Rollers round a mecanum wheel touch the floor one after another. This is their running surface. A platform has 48, so 240 are needed a year.

- The wheel must roll as a circle of 101.6 mm radius. Each roller's axis passes 86.6 mm from the wheel's axis, at 45° to it.
- The aluminium core is 72 mm long. It is 22 mm thick over the middle 40 mm, and tapers to 19 mm at both ends. The tread covers its full length.
- Each end of the core has a 16 mm bearing seat, which must stay clean and run true with the tread.
- One roller carries up to 350 N, and pulls with up to 170 N along its own axis.
- It runs on indoor floors and dry paths, and must grip well and leave the core only by wear.

The profile follows from the wheel's circle. In the middle, the radius is 101.6 − 86.6 = 15 mm. Toward the ends the roller's axis moves away from the wheel's axis, and at 36 mm the tread may be only 23.1 mm across. One arc through these three points gives the barrel. A straight tube would lift the wheel at each roller's end.

Natural rubber grips well on dry ground. It is 4 mm thick in the middle and, thanks to the core's tapers, still 2 mm at the ends.

A pull of 170 N along the axis would push a loose sleeve off, so the rubber is pressed and cured on the primed core. At 240 a year one mould pays for itself in even shape. It parts in a plane through the roller's axis. Plugs in the two bearing seats centre the core and keep rubber out.

CAD program (CadQuery, mm):

```python
"""Roller tread."""

import cadquery as cq

ROLLER_D, ROLLER_END_D, ROLLER_L = 30, 23.1, 72
CORE_END_D = 19
CORE_MID_D = 22
CORE_TAPER = 16


def core_body():
    end, middle = ROLLER_L / 2, ROLLER_L / 2 - CORE_TAPER
    return (
        cq.Workplane("XZ")
        .polyline([
            (0, -end),
            (CORE_END_D / 2, -end),
            (CORE_MID_D / 2, -middle),
            (CORE_MID_D / 2, middle),
            (CORE_END_D / 2, end),
            (0, end),
        ])
        .close()
        .revolve(360, (0, 0, 0), (0, 1, 0))
    )


def tread_barrel():
    """Its arc follows the wheel's circle as the roller passes over the floor."""
    low, high = (ROLLER_END_D / 2, -ROLLER_L / 2), (ROLLER_END_D / 2, ROLLER_L / 2)
    return (
        cq.Workplane("XZ")
        .moveTo(*low)
        .threePointArc((ROLLER_D / 2, 0), high)
        .lineTo(0, high[1])
        .lineTo(0, low[1])
        .close()
        .revolve(360, (0, 0, 0), (0, 1, 0))
    )


result = tread_barrel().cut(core_body())
```
